The lower corners of a robot's two end fascias each need a fixing point, 4,000 a year in all. The fascia's boss lands on an upright face, and its M4 screw comes in level, along the robot, 37.2 mm above the base plate. The base is 4.76 mm thick steel with a slot for a 10 mm tab right under the screw. Toward the robot's middle, an opening in the base begins 11 mm from the slot's middle. Someone pulling at the fascia can load the screw with 100 N along its axis. Seams between covers are in plain sight, so the thread has to be where the cover expects it.

A small upright tongue is enough. I cut it by laser from 4.76 mm S235 and weld it to the base, with its flat face toward the fascia.

The pull bends it about its thin side, and the moment grows toward the foot. So the lug tapers: 12 mm wide with a round head at the screw, 18 mm at the base. At the foot the stress is 100 × 37.2/(18 × 4.76²/6) = 55 MPa. The 9 mm to each side still stand on the base, 2 mm short of its opening.

A 10 mm tab drops through the base's slot and holds the lug upright and square for welding.

The M4 hole is drilled and tapped from outside after welding, in a jig that locates on the frame. The program draws the hole, but the laser must leave it out, as a tap only follows the hole it finds. A tilt of one degree at the foot would shift a hole made beforehand by 0.65 mm, and that would show in the seam.

The part in build123d (millimetres):

```python
"""Fascia lug. The origin is on the screw's axis, and y points up; LOW_SCREW_Z and BASE_Z are heights above the floor."""

from build123d import *

LOW_SCREW_Z = 82
PLATE = 4.76
BASE_Z = 40
BASE_TOP = BASE_Z + PLATE
TAB_W = 20
SMALL_TAB_W = 10


def holes(points, d):
    """Round holes in the sketch that is being drawn."""
    with Locations(*points):
        Circle(d / 2, mode=Mode.SUBTRACT)


def foot_tabs(points, width=TAB_W):
    """Tabs that reach down through the base from points on a plate's lower edge."""
    with Locations(*points):
        Rectangle(width, PLATE, align=(Align.CENTER, Align.MAX))


with BuildPart() as lug:
    with BuildSketch():
        Polygon((-9, BASE_TOP - LOW_SCREW_Z), (9, BASE_TOP - LOW_SCREW_Z), (6, 0), (-6, 0), align=None)
        foot_tabs([(0, BASE_TOP - LOW_SCREW_Z)], SMALL_TAB_W)
        Circle(6)
        holes([(0, 0)], 4)
    extrude(amount=PLATE)

result = lug.part
```
